- Reinforces the front seat of a roller arm's pivot pin on a harvester head. One is needed on each side, in mirrored positions.
- Datum: the pin's axis. The pin is 50 mm thick and passes through a 20 mm spine plate.
- Worst radial load at this seat: about 80 kN. Its direction changes as the stem is fed forward and back.
- A 12 mm thick flag on the pin's end lies on the pad's front. An M12 × 25 bolt holds it 54 mm from the axis, 52° above the outward horizontal.
- Stems and bark rub past the front.
- 400 a year. One shape for both sides would save stock.

The spine plate alone would see 80,000 / (50 × 20) = 80 MPa on the pin's seat, from changing directions all day. A 15 mm pad welded to its face brings that down to 80,000 / (50 × 35) = 46 MPa, without making the whole spine thicker.

It is laser-cut S355. The outline wraps the pin at R46 and the flag's bolt at R23. A tail runs about 115 mm toward the middle and adds weld length. The bolt's thread is cut in the pad: 25 - 12 leaves 13 mm of engagement in 15 mm of steel.

Both faces have a 4 mm bevel all round, with 7 mm of straight edge between them. The same piece, turned over, serves the other side. On each side one bevel faces the bark; the other becomes the groove for the weld. With a bevel on one face only, the piece that is turned over would keep a square edge in front, 15 mm proud of the spine, which catches bark and twigs. The pin's seat is bored after welding, in line with the rear one.

The model, in build123d:

```python
"""Pivot pad, drawn in place as on the right side of the head.

The pin's axis stands at ARM, not at the origin: x counts from the head's middle, y upward from its foot.
z = 0 lies on the spine, z = PAD_T faces the bark; on the left they change places, so both are bevelled.
The holes are drawn finished: the laser cuts the pin's seat at 46 mm, to be bored, and the bolt's hole at 10.2 mm, to be tapped.
"""

import math
from build123d import *

ARM_PIN = 50
FLAG_REACH = 54
PAD_T = 15
PAD_BEVEL = 4
ARM = (278, 891)
ARM_FLAG_ANGLE = 52


def polar(r, angle, about=(0, 0)):
    return (about[0] + r * math.cos(math.radians(angle)), about[1] + r * math.sin(math.radians(angle)))


def heading(a, b):
    return math.degrees(math.atan2(b[1] - a[1], b[0] - a[0]))


def facing_up(face):
    return face if face.normal_at().Z > 0 else -face


def belt(*circles):
    """The outline of a band laid anticlockwise round circles (x, y, radius)."""
    ways = [heading(a, b) - math.degrees(math.acos((a[2] - b[2]) / math.dist(a[:2], b[:2]))) for a, b in zip(circles, circles[1:] + circles[:1])]
    edges = []
    for k, c in enumerate(circles):
        before, after, other = ways[k - 1], ways[k], circles[(k + 1) % len(circles)]
        edges.append(Edge.make_three_point_arc(*(polar(c[2], a, c) for a in (before, before + (after - before) % 360 / 2, after))))
        edges.append(Edge.make_line(polar(c[2], after, c), polar(other[2], after, other)))
    return facing_up(Face(Wire(edges)))


def cut_holes(d, places):
    with Locations(*[p[:2] for p in places]):
        Circle(d / 2, mode=Mode.SUBTRACT)


ARM_FLAG_BOLT = polar(FLAG_REACH, ARM_FLAG_ANGLE, ARM)

with BuildPart() as pad:
    with BuildSketch():
        add(belt((172, 908, 9), (*ARM, 46), (*ARM_FLAG_BOLT, 23)))
        cut_holes(ARM_PIN, [ARM])
        cut_holes(12, [ARM_FLAG_BOLT])
    extrude(amount=PAD_T)
    chamfer([edge for face in pad.faces().filter_by(Axis.Z) for edge in face.outer_wire().edges()], PAD_BEVEL)

result = pad.part
```
